The measuring head of a laboratory instrument turns over on a horizontal shaft. We need the piece by which the operator turns it, and which also stops it at both ends of a half turn. A separate lock sets the final position, so a fraction of a degree of play is fine.

Distances run outward from the bearing's outer face. The shaft is 9.96 mm in diameter. It has a recess turned all round it, 9 mm in diameter, from 4 to 9 mm. At 12 mm a thread begins, which a neighbour needs.

A fixed 6 mm pin lies parallel to the shaft, 17 mm below its axis, and its end is at 7 mm. Allow 2 N·m of twist against the stop. At assembly the fitter must be able to set the stops to the head. 200 a year.

One disc can do both jobs if the pin runs in a groove in its inner face. I turn it from 303 stainless, 48 mm in diameter and 9 mm thick, and knurl the rim. It sits from 2 to 11 mm, clear of both the bearing and the thread.

The groove follows a 17 mm radius, is 6.6 mm wide and 5.5 mm deep, and takes the 5 mm of pin that enters it. Its centre line sweeps 178.4°. The pin's 0.3 mm of play at each end adds about 1° twice, which makes the half turn. At 2 N·m the pin sees 118 N, and 3.7 mm of metal remains outside the groove.

An M4 set screw, reached through a radial hole in the rim, bites in the shaft's recess. Because the recess runs all round, the fitter can turn the knob to time the stops. The hole lies about 29° from the centre of the groove's end, so the two do not meet.

The model, in CadQuery:

```python
"""Tilt knob. Its rim is knurled, but drawn smooth. The stop pin runs in the groove, which goes half way round.

z runs outward from the knob's inner face, which sits 2 mm from the bearing's outer face.
"""

from math import cos, radians, sin, tan
import cadquery as cq

POINT = tan(radians(20)) / 2  # length of a 140 degree drill point, in diameters
BREAK = 0.5  # edge chamfer
CLEAR = {3: 3.4, 4: 4.5, 5: 5.5, 16: 16.5, 20: 20.5}  # clearance holes
JOURNAL_D = 10
LOCK_R = 17  # stop pin, under the shaft's axis
TILT_D = 48
TILT_T = 9
TILT_GROOVE = (6.6, 5.5)
TILT_TRACK = (0.8, 178.4)  # start and sweep of the groove, short of a half turn by the pin's play
TILT_SET_ANGLE = -28  # clear of the groove
TILT_SET_TAP = (4, -8, -20.5)  # diameter, start and end, from the rim inward


def polar(r, angle):
    return r * cos(radians(angle)), r * sin(radians(angle))


width, depth = TILT_GROOVE
start, sweep = TILT_TRACK
middle, end = start + sweep / 2, start + sweep
inner, outer = LOCK_R - width / 2, LOCK_R + width / 2
groove = (
    cq.Workplane("XY")
    .moveTo(*polar(outer, start))
    .threePointArc(polar(outer, middle), polar(outer, end))
    .tangentArcPoint(polar(inner, end), relative=False)
    .threePointArc(polar(inner, middle), polar(inner, start))
    .tangentArcPoint(polar(outer, start), relative=False)
    .close()
    .extrude(depth)
)

tap_d, tap_start, tap_end = TILT_SET_TAP
clear_d = CLEAR[4]
clearance = (
    cq.Workplane("XZ", origin=(TILT_D / 2, 0, TILT_T / 2))
    .polyline([
        (0, 0),
        (0, clear_d / 2),
        (tap_start, clear_d / 2),
        (tap_start - POINT * clear_d, 0),
    ])
    .close()
    .revolve(360, (0, 0), (1, 0))
)
tap = (
    cq.Workplane("YZ", origin=(TILT_D / 2 + tap_start, 0, TILT_T / 2))
    .circle(tap_d / 2)
    .extrude(tap_end - tap_start)
)
set_screw = clearance.union(tap).rotate((0, 0, 0), (0, 0, 1), TILT_SET_ANGLE)

knob = (
    cq.Workplane("XY")
    .circle(TILT_D / 2)
    .extrude(TILT_T)
    .edges("%CIRCLE")
    .chamfer(BREAK)
    .faces(">Z")
    .workplane()
    .hole(JOURNAL_D)
    .cut(groove)
    .cut(set_screw)
)

result = knob
```
